The part carries one rotor of a toy quadcopter and keeps it from flying off upward.

Heights are from the lower face of the lower bush. The two bronze bushes have 1.5 mm bores and are 1.5 mm long, at 0 to 1.5 and 5.5 to 7. The shaft goes in from below, where there is free space. A plastic gear is then pressed on from above. Its bore is 1.26 mm, blind and 4.15 mm deep, and it must not pull off. The gear drives the rotor directly, so the shaft carries no drive torque. With the gear pressed home, total end play should be 0.4 mm.

The rotor pulls up with 0.29 N at up to 15,000 rpm. The gear's teeth push sideways with about 0.47 N at a height of 10.2 mm. Four go into each craft, 400,000 a year.

Thrust acts upward, so the shaft has a head that bears under the lower bush: 2.6 mm across and 0.5 mm thick. Cold heading forms head and shank from wire at this volume, and 304 stainless does not rust in damp grass.

The shank is 1.45 mm, which leaves 0.05 mm of play in the bushes. Above them it steps down to 1.35 mm, the pitch diameter of a knurl that bites into the gear. The knurl's crests stand at 1.45 mm, so the end still passes up through the bushes.

The gear's bore stops on the shaft's end, so length sets the end play: 7 + 0.4 + 4.15 = 11.55 mm under the head.

Tooth load bends the shaft most where it leaves the upper bush: 0.47 × 3.2 = 1.5 N·mm, or about 6 MPa at 1.35 mm.

The part in FreeCAD (millimetres):

```python
"""Rotor shaft. The head bears the rotor's thrust. The knurled end passes the bushes, and the gear is pressed home on it.

The heights below are above the floor that the craft stands on, with the lower bush's lower face at 26.5. The solid itself has z = 0 at the face under its head."""

import FreeCAD as App
import Part
from FreeCAD import Vector

SHORT_SCREW = 4
SHAFT_D, SHAFT_KNURL, SHAFT_HEAD, BUSH = 1.45, 1.35, (2.6, 0.5), (1.5, 3, 1.5)  # bush: bore, outside, length
GEAR_STOP = 0.7
BUSH_Z = (26.5, 32)  # the upper bush is sunk, so that the gear has a long hub
HUB_TOP = 44
HEAD_SINK = 0.8
BUSH_TOP = BUSH_Z[1] + BUSH[2]
SCREW_SEAT = HUB_TOP - HEAD_SINK
BORE_TOP = SCREW_SEAT - SHORT_SCREW - 0.5
SHAFT_TOP = BORE_TOP - GEAR_STOP


def pin_profile(head, first, step, second, length):
    """A headed pin, from the face under its head: one diameter up to the step, and a smaller one beyond it."""
    (across, high), a, b = head, first / 2, second / 2
    return [(0, -high), (across / 2 - 0.2, -high), (across / 2, 0.2 - high), (across / 2, 0), (a, 0), (a, step), (b, step + 0.15), (b, length - 0.3), (b - 0.2, length), (0, length)]


SHAFT_FOOT = BUSH_Z[0] - 0.05
SHAFT_PROFILE = pin_profile(SHAFT_HEAD, SHAFT_D, BUSH_TOP - SHAFT_FOOT, SHAFT_KNURL, SHAFT_TOP - SHAFT_FOOT)

points = [Vector(x, 0, z) for x, z in SHAFT_PROFILE]
profile = Part.Face(Part.makePolygon(points + points[:1]))
shaft = profile.revolve(Vector(0, 0, 0), Vector(0, 0, 1), 360)

result = shaft
Part.show(result)
```
